Design the vertical shaft on which a robot's wheel steers, ±90 degrees. Below it is bolted the leg that holds the wheel; above, a reducer turns it. Heights are from the leg's flat top.

- Leg: 40 mm wide, with a 10 mm centring hole and four M5 screws from below on a 23 mm square, reaching 7 mm above the leg.
- Fixed housing: starts at 12. Shaft seal 25 × 35 × 4 at 12.5.
- Two angular contact bearings, 20 × 42 × 12, from 17 to 41, held by an M20 × 1 lock nut 6 high.
- Ring magnet 42 × 47 × 4, top at 10.
- Reducer socket: from 49 to 57, 14 mm round with two flats 10 apart.
- Loads: 760 N upward on the axis, 608 N sideways at the floor, 188 below the leg's top, and 15 N m of steering torque.
- Wet underneath. 600 a year.

The side load decides the material. At the lower bearing's shoulder, 608 N × 205 mm = 125 N m acts on a 20 mm shaft: 159 MPa, reversing with every turn. I take 42CrMo4, turned from bar in two set-ups.

From below, a 4 mm spigot centres the part in the leg, and a 46 mm flange, 10 thick, gives the four M5 threads their depth. The flange's upper rim is stepped down to 42 mm as the magnet's seat, and it stops 2 mm under the housing. Then come a 25 mm seal track, the shoulder at 17, the bearing seat and the thread. The bearing seat is ground, because the pair's preload depends on its fit.

The 159 MPa peak at the corner between bearing seat and shoulder. If it were sharp, a crack could start there, and no grinding wheel could form it. So this corner has a 0.5 mm fillet, ground together with the seat, which the bearing's 0.6 mm chamfer clears. The notch still raises the stress about 1.9 times, to 300 MPa; 42CrMo4, quenched and tempered to 900 MPa and ground, bears some 360 MPa in reversed bending.

The top is a 14 mm tang with milled flats 10 apart. It slides into the reducer when the unit is stacked, with no key or screw to reach. Zinc flake keeps rust off the flange.

The part in FreeCAD (millimetres):

```python
"""Spindle."""

import FreeCAD as App
import Part
from FreeCAD import Vector

LEAD = 0.5  # lead-in chamfer
LEG_TOP = 188
LEG_SCREWS = 23
SPIGOT_D = 10
HOUSING_Z = 200
HOUSING_SKIRT = 5
HEADING_RING = (42, 47, 4)
KING_BEARING, KING_SEAL = (20, 42, 12), (25, 35, 4)  # two 7004 A, back to back
TANG = (14, 10)


def half(profile):
    """A (radius, z) profile, to be revolved about z."""
    points = [Vector(r, 0, z) for r, z in profile]
    return Part.Face(Part.makePolygon(points + points[:1]))


def grid(size, z=0, at=(0, 0)):
    return [Vector(at[0] + i * size[0] / 2, at[1] + j * size[1] / 2, z) for i in (1, -1) for j in (1, -1)]


def block(x, y, z):
    return Part.makeBox(abs(x[1] - x[0]), abs(y[1] - y[0]), abs(z[1] - z[0]), Vector(min(x), min(y), min(z)))


def flats(across, z):
    return [block((s * across / 2, s * across * 2), (-across * 2, across * 2), z) for s in (1, -1)]


SPINDLE_SEAT = HOUSING_Z + HOUSING_SKIRT - LEG_TOP
SPINDLE_NUT = SPINDLE_SEAT + 2 * KING_BEARING[2]
SPINDLE_FLANGE, TANG_Z, TANG_L, THREAD_R = 10, SPINDLE_NUT + 7, 8, 9.98  # M20 x 1, 6g
RING_SEAT_R, RING_SEAT_Z = HEADING_RING[0] / 2 - 0.03, SPINDLE_FLANGE - HEADING_RING[2]
SEAT_FILLET = 0.5  # ground with the bearing seat; the bearing's chamfer is 0.6
SPINDLE = [(0, -4), (SPIGOT_D / 2 - LEAD, -4), (SPIGOT_D / 2 - 0.02, -3.5), (SPIGOT_D / 2 - 0.02, 0), (22.5, 0), (23, LEAD), (23, RING_SEAT_Z),
           (RING_SEAT_R, RING_SEAT_Z), (RING_SEAT_R, SPINDLE_FLANGE - LEAD), (RING_SEAT_R - LEAD, SPINDLE_FLANGE),
           (KING_SEAL[0] / 2, SPINDLE_FLANGE), (KING_SEAL[0] / 2, SPINDLE_SEAT - LEAD), (KING_SEAL[0] / 2 - 0.3, SPINDLE_SEAT), (KING_BEARING[0] / 2, SPINDLE_SEAT),
           (KING_BEARING[0] / 2, SPINDLE_NUT - 0.5), (THREAD_R, SPINDLE_NUT - 0.3), (THREAD_R, TANG_Z - 0.7), (THREAD_R - 0.7, TANG_Z), (TANG[0] / 2, TANG_Z), (TANG[0] / 2, TANG_Z + TANG_L - LEAD), (TANG[0] / 2 - LEAD, TANG_Z + TANG_L), (0, TANG_Z + TANG_L)]

piece = half(SPINDLE).revolve(Vector(0, 0, 0), Vector(0, 0, 1), 360)
seat_corner = [e for e in piece.Edges
               if isinstance(e.Curve, Part.Circle)
               and abs(e.Curve.Radius - KING_BEARING[0] / 2) < 1e-4
               and abs(e.Curve.Center.z - SPINDLE_SEAT) < 1e-4]
piece = piece.makeFillet(SEAT_FILLET, seat_corner)
piece = piece.cut(flats(TANG[1], (TANG_Z + 0.5, TANG_Z + TANG_L)))
piece = piece.cut([Part.makeCylinder(5 / 2, SPINDLE_FLANGE, p) for p in grid((LEG_SCREWS, LEG_SCREWS))])

result = piece
Part.show(result)
```
